The carburettor's float bowl breathes through an 8 mm rubber hose, whose open end must stand upright beside the generator's tank. Design the piece that holds it from the frame's front rail.

Datum is the centre of the hose clip's screw, on the vertical face that the clip lies on. The rail's flat underside is 31.5 mm above it, and reaches 35 mm in front of that face and 21 mm behind. The rail is 1.5 mm steel, not yet painted.

The clip is bought. Its ear is 10 mm high and takes one 4.2 mm tapping screw (pitch 1.4) from the front. The hose runs 11 mm to the side of the screw.

Hose and clip weigh 10 g, so a 5 g knock pulls with 0.01 × 5 × 9.81 = 0.5 N. It lives outdoors, in rain. We need 30,000 a year.

Half a newton asks for almost no strength, so the screw sets the thickness. A tapping screw of pitch 1.4 needs at least one full turn in the metal. Sheet of 1.9 gives 1.9 / 1.4 = 1.4 turns; 1.52 would give 1.09, with almost nothing to spare.

The part is an angle, 16 wide, stamped from DC01 in a progressive die. One bend makes both faces that I need: a flange 17.9 deep that lies flat under the rail, and a leg that hangs down to the clip. The flange is welded to the rail before painting, so one coat covers both and no second screw is needed.

The leg ends 8 below the screw's centre. The clip's ear reaches only 5 below it, so the whole height of the ear is backed by metal. The hole is 3.3, the pilot size for the 4.2 screw, which cuts its own thread. That saves a nut behind the leg.

The model, in FreeCAD:

```python
"""Hose tab."""

import math
import FreeCAD as App
import Part
from FreeCAD import Vector

GA16 = 1.52
GA14 = 1.9
PILOT = {2.9: 2.3, 4.2: 3.3}  # for tapping screws
RAIL_Z = 420
HOSE_TAB = (-12, -200, 387)


def strip(top, t):
    """The section of bent sheet, in the YZ plane at x = -8. The inside radius is t."""
    x = -8
    cy, cz = -t, top - 2 * t  # centre of the bend
    k = math.sqrt(0.5)
    outer, inner = 2 * t, t
    edges = [
        Part.LineSegment(Vector(x, t, -8), Vector(x, t, cz)),
        Part.Arc(Vector(x, t, cz), Vector(x, cy + outer * k, cz + outer * k), Vector(x, cy, top)),
        Part.LineSegment(Vector(x, cy, top), Vector(x, -16, top)),
        Part.LineSegment(Vector(x, -16, top), Vector(x, -16, top - t)),
        Part.LineSegment(Vector(x, -16, top - t), Vector(x, cy, top - t)),
        Part.Arc(Vector(x, cy, top - t), Vector(x, cy + inner * k, cz + inner * k), Vector(x, 0, cz)),
        Part.LineSegment(Vector(x, 0, cz), Vector(x, 0, -8)),
        Part.LineSegment(Vector(x, 0, -8), Vector(x, t, -8)),
    ]
    return Part.Face(Part.Wire([e.toShape() for e in edges]))


top = RAIL_Z - GA16 - HOSE_TAB[2]
part = strip(top, GA14).extrude(Vector(16, 0, 0))
part = part.cut(Part.makeCylinder(PILOT[4.2] / 2, GA14, Vector(0, 0, 0), Vector(0, 1, 0)))

result = part
Part.show(result)
```
